- Permanent base for the warning on each of two service covers, behind which are mains parts, heaters and a pump.
- It lies flat on a painted steel cover, 1.5 mm thick, with four 3.1 mm holes at the corners of a rectangle 78 mm wide and 39 mm high.
- The text and symbol need a clear field of at least 70 × 30 mm between the fasteners' heads, which are 5.2 mm across.
- It must be noticed from a distance against an off-white cover.
- The covers are lifted off by hand and wiped down, so no edge may cut or catch a cloth.
- The space between the cover's two pulls is 436 mm wide.
- No load but handling. Indoor air.
- We build 25 machines a year, so 50 plates.

The plate has to stay on for the machine's life and be safe to touch.

I cut it by laser from 1 mm 5052 aluminium, which does not rust where the coating gets scratched. It is 88 × 49 mm. That puts 5 mm of metal between each hole's centre and the edges, enough for the 5.2 mm rivet heads to lie fully on the plate.

Between the heads a field of about 72 × 33 mm stays free for the warning.

Four 3.1 mm holes match the cover and take 3 mm aluminium rivets. They need access from behind only while the cover is being built, and cannot be peeled off like a label.

The corners have a 2 mm radius, and the blank is tumbled to take off the sharp laser edge. Yellow powder coating then sets it off from the off-white cover. At about 0.07 mm thick it narrows the holes to about 2.96 mm, too tight for the rivets, so a 3.1 mm drill is run through plate and cover before riveting.

CAD program (CadQuery, mm):

```python
"""Warning plate."""

import cadquery as cq

WARNING_W, WARNING_H, WARNING_T, WARNING_RIVETS = 88, 49, 1, (78, 39)

plate = (
    cq.Workplane("XY")
    .rect(WARNING_W, WARNING_H)
    .extrude(WARNING_T)
    .edges("|Z")
    .fillet(2)
    .cut(
        cq.Workplane("XY")
        .rect(*WARNING_RIVETS, forConstruction=True)
        .vertices()
        .circle(3.1 / 2)
        .extrude(WARNING_T)
    )
)

result = plate
```
